- The surface on which dishes stand, in the middle tray of a delivery robot. It carries 15 kg.
- Datum: the tray's centre; x rearward.
- A rim of 4 mm aluminium bar surrounds it and is joined to it all round. The rim's inside measures 462 x 307 mm, with corners of 16 mm radius in front and 6 at the rear.
- The tray is set down on four ledges with 7 mm holes, at (-103.5, ±140) and (222.5, ±145), and is fixed from below.
- The upper face is wiped many times a day. Nothing may stand up from it or collect dirt.
- The rack is high and narrow, so weight counts here. The robot has one such tray; 300 a year.

The floor fills the rim and must be light, so it is a flat plate of 2 mm aluminium 5052, laser-cut to the rim's inner outline. The rims carry it along the sides. Taken as a strip that spans the 307 mm between them, it sees about 18 MPa under 15 kg spread evenly, and sags less than 3 mm. A thicker plate would mostly add weight.

Screws from above would leave heads on a surface that is wiped all day. The plate has four 4 mm holes instead, for M4 studs that are pressed in flush and point down. Paint then covers them. The studs stand over the four ledge holes, whose 7 mm leave 1.5 mm of play all round for the welded rack.

The rim is laser welded round the edge, which heats the aluminium little and keeps the floor flat.

The model, in CadQuery:

```python
"""Middle tray floor."""

import cadquery as cq

WIDTH = 359
REAR = 254
HALF = WIDTH / 2
TUBE_W = 20
NUT_HEAD = 0.5  # a rivet nut stands so far off its tube
INSIDE = HALF - TUBE_W - NUT_HEAD
TRAY_L = 470
TRAY_FRONT_R = 20
TRAY_REAR_R = 10
TRAY_T, RIM_T = 2, 4  # the rim bears 200 N on the top tray's front edge
TRAY_GAP = 2
TRAY_W = WIDTH - 2 * (TUBE_W + TRAY_GAP)
TRAY_X = REAR - TUBE_W - TRAY_GAP - TRAY_L / 2
TRAY_FRONT_FIX = (-179.5, -106.5, 3)
STUD_IN = 19
TAB_HOLE = (7, 14.5)
TOP_TAB_Y = 120
SIDES = (-1, 1)


def grid(centre, pitch):
    """The corners of a rectangle of holes, or the two ends of a row."""
    return sorted({(centre[0] + i * pitch[0] / 2, centre[1] + j * pitch[1] / 2) for i in SIDES for j in SIDES})


TAB_X, TAB_Y = REAR - TUBE_W - TAB_HOLE[1], HALF - TUBE_W - TAB_HOLE[1]
TRAY_STUDS = [grid((x, 0), (0, 2 * (INSIDE - STUD_IN))) + grid((TAB_X, 0), (0, 2 * y)) for x, y in zip(TRAY_FRONT_FIX, (TAB_Y, TAB_Y, TOP_TAB_Y))]

k = 1

result = (
    cq.Workplane("XY")
    .box(TRAY_L - 2 * RIM_T, TRAY_W - 2 * RIM_T, TRAY_T, centered=(True, True, False))
    .edges("|Z and <X")
    .fillet(TRAY_FRONT_R - RIM_T)
    .edges("|Z and >X")
    .fillet(TRAY_REAR_R - RIM_T)
    .faces(">Z")
    .workplane(origin=(0, 0, 0))
    .pushPoints([(x - TRAY_X, y) for x, y in TRAY_STUDS[k]])  # flush studs, which the paint covers
    .hole(4)
)
```
